Two printer nozzles, 45 mm apart and at up to 260 °C, are to be wiped together as they pass front to rear and back over this blade. Heights are from the nozzle ends. The working edge stands 0.5 mm above them; flanges on the nozzles pass at 1.5 mm. Behind the blade is a sprung slider in a wall's window, 34.5 mm wide; the blade also keeps it from falling out backwards. The slider takes two M3 screws 24 mm apart, at −23.5 mm. Its spring stands below −29.5 mm and presses up with about 3 N, and the blade can sink by 3 mm. In front, 13 mm are free; behind, the nozzles travel 14 mm past the blade. 1,000 a year.

Plastic must not stick and the nozzles are hot, so the blade is PTFE, milled from 6 mm sheet. Contact at 260 °C is at the top of its range, but it is brief and light.

The nozzles overlap the edge by 0.5 mm and have to push the blade down, so they need ramps. The front one is 3 mm at 45°. The rear one, for the way back, is 2 mm wide at 30°. Between them stays a 1 mm land that wipes.

The blade is 55 mm wide. With its R3 corners that leaves 49 mm of straight edge, enough for both points at 45 mm. It also covers the 34.5 mm window and so holds the slider in. The height of 30 mm reaches from the edge down to the spring. The two screws are countersunk, so that nothing stands out in front.

The part in CadQuery (millimetres):

```python
"""Wiper blade. It lies flat: y is its height, from the lower edge, which stands at -29.5 from the nozzle ends; z runs from its rear face to the front."""

import math
import cadquery as cq

WIPER_W = 55
WIPER_H = 30
WIPER_T = 6
WIPER_RAMP = 3
WIPER_PITCH = 24
WIPER_SCREW_Z, REAR_RAMP = 6, (2, 30)  # its width and angle, for the way back
CLEAR = {2: 2.4, 3: 3.4, 4: 4.5, 5: 5.5, 6: 6.6}

WIPER_SCREWS = [(s * WIPER_PITCH / 2, WIPER_SCREW_Z) for s in (-1, 1)]
REAR_RAMP_H = REAR_RAMP[0] * math.tan(math.radians(REAR_RAMP[1]))

blade = (
    cq.Workplane("XY")
    .box(WIPER_W, WIPER_H, WIPER_T, centered=(True, False, False))
    .edges("|Z")
    .fillet(3)
    .faces(">Z")
    .workplane(origin=(0, 0, WIPER_T))
    .pushPoints(WIPER_SCREWS)
    .cskHole(CLEAR[3], 2.24 * 3, 90)
)

# the ramps that the tip rides up
ramps = (
    cq.Workplane("YZ")
    .polyline([(WIPER_H - REAR_RAMP_H, 0), (WIPER_H, 0), (WIPER_H, REAR_RAMP[0])])
    .close()
    .polyline([(WIPER_H - WIPER_RAMP, WIPER_T), (WIPER_H, WIPER_T - WIPER_RAMP), (WIPER_H, WIPER_T)])
    .close()
    .extrude(WIPER_W, both=True)
)

result = blade.cut(ramps)
```
